Guide for the push button that frees an artificial hand's wrist.

- Datum: the far end face of a fixed hollow axle. The axle runs from there 37 mm back toward the button; its bore is 3.2 mm.
- The button is a printed cap, 23.8 mm across. Its blind bore, 3.1 mm wide, runs from 40.5 to 44.3 mm back.
- It is pushed 2.5 mm in by a thumb, often near its edge, with about 20 N. A spring pushes it out again.
- The stem must keep the button straight and stop it coming out. At the far end there is a space 4.6 mm across and 4.5 mm deep for a stop.
- The stop must go on from the far end, with a screwdriver, once the stem is in place. A glued cap then covers it.
- Wet and dusty at times. 200 a year.

The stem slides in a long bore, so plain ground rod is enough: 3 mm stainless 303, which also taps well. It is sawn to length and tapped at one end.

With 0.1 mm of play all round and 37 mm of guiding, the button can't tilt far. A 20 N push at its edge is 0.24 N m, which puts only about 6 N on each end of the axle's bore.

It is 44.4 mm long. One end is bonded to the bottom of the button's bore. The other stands 0.1 mm beyond the axle when the button is out, so a screw can be tightened against the stem without clamping the axle.

The M2 hole is 5.6 mm deep and takes a 4 mm long pan-head screw. Its 4 mm head is wider than the axle's bore, so it is the stop, and it moves freely in the space behind. The screw needs a nylon locking patch: the glued cap shuts it in, and with the button pressed only 0.3 mm is left behind its 1.6 mm high head, so less than one turn loose would keep the button from going fully in.

The model, in build123d:

```python
"""Button stem. z = 0 is its end in the button; the axle's far end face is at z = 44.3.

WRIST_CHEEK_Y, AXLE_Y and STEM_END are places along the axle, measured from the wrist's middle.
"""

from build123d import *

CUT = Mode.SUBTRACT
PLAY = 0.1  # how far the stem stands beyond the axle
WRIST_CHEEK_Y = 19
AXLE_Y = (-18, WRIST_CHEEK_Y)
STEM_D = 3
STEM_END = -25.3
STEM_TAP = 5.6


def rod(a, b, d, mode=Mode.ADD):
    """A cylinder from a to b."""
    way = Vector(b) - Vector(a)
    add(Solid.make_cylinder(d / 2, way.length, Plane(a, z_dir=way)), mode=mode)


length = AXLE_Y[1] + PLAY - STEM_END
with BuildPart() as stem:
    rod((0, 0, 0), (0, 0, length), STEM_D)
    rod((0, 0, length - STEM_TAP), (0, 0, length), 2, CUT)

result = stem.part
```
